Overload protection in our 32 A breaker comes from a strip that warms with the current and bends up to release a catch. You choose the strip.

Measure from its rear end, along its length. The first 3.7 is welded on a steel support 7.6 wide. An M3 adjusting screw presses on top there, at 1.6, with 11 N. A braid 3 mm thick brings the current in at 1.7, beside the screw and centred 4.4 to one side. A second braid takes it off at 19.7, centred 2.8 to the same side.

The catch's finger, 1.8 in diameter, lies above the strip at 26.6. It needs 2.1 of lift, which should come at about 41 A. Over the last 5 mm the catch's arm crosses beside the strip, 2.2 from its middle, on the side away from the braids. The strip may lose 2 W at 32 A. We'll use 2,000,000 a year, and the setting must not drift over time.

Lift and heat pull against each other here. I take clad strip with a nickel middle layer, 0.45 microhm metre, 0.6 thick and 7.6 wide. Between the braids that is 0.45 x 18 / 4.56 = 1.8 milliohm, so 1.8 W at 32 A. The common 0.78 grade would lose 3.2 W.

The free length to the finger is 22.9. With a specific deflection of 14.9e-6 per K the lift is 14.9e-6 x 22.9² / 0.6 = 0.013 mm per K, so 2.1 mm needs about 160 K. First samples must confirm that this comes near 41 A.

The piece is blanked, 29.2 long. The tip narrows to 2.4 over its last 4.8, which clears the catch's arm by 1 mm. A tab widens the foot by 2 mm on one side, which gives the braid a place beside the screw and also shows which face is up. After blanking, an oven cycle relieves the strip so that the setting stays.

The model, in CadQuery:

```python
"""Bimetal."""

import cadquery as cq

STRIP_W = 7.6
BIMETAL_L = 29.2
BIMETAL_FOOT = 3.7
BIMETAL_T = 0.6
BIMETAL_TIP = 2.4
BIMETAL_TAB = 2

wide, narrow = STRIP_W / 2, BIMETAL_TIP / 2
bimetal = (
    cq.Workplane("XY")
    .polyline([
        (0, -wide),
        (BIMETAL_L - 7.6, -wide),
        (BIMETAL_L - 4.8, -narrow),
        (BIMETAL_L, -narrow),
        (BIMETAL_L, narrow),
        (BIMETAL_L - 4.8, narrow),
        (BIMETAL_L - 7.6, wide),
        (BIMETAL_FOOT, wide),  # takes the terminal's braid, and shows which side is up
        (BIMETAL_FOOT, wide + BIMETAL_TAB),
        (0, wide + BIMETAL_TAB),
    ])
    .close()
    .extrude(BIMETAL_T)
    .edges("|Z")
    .fillet(0.5)
)

result = bimetal
```
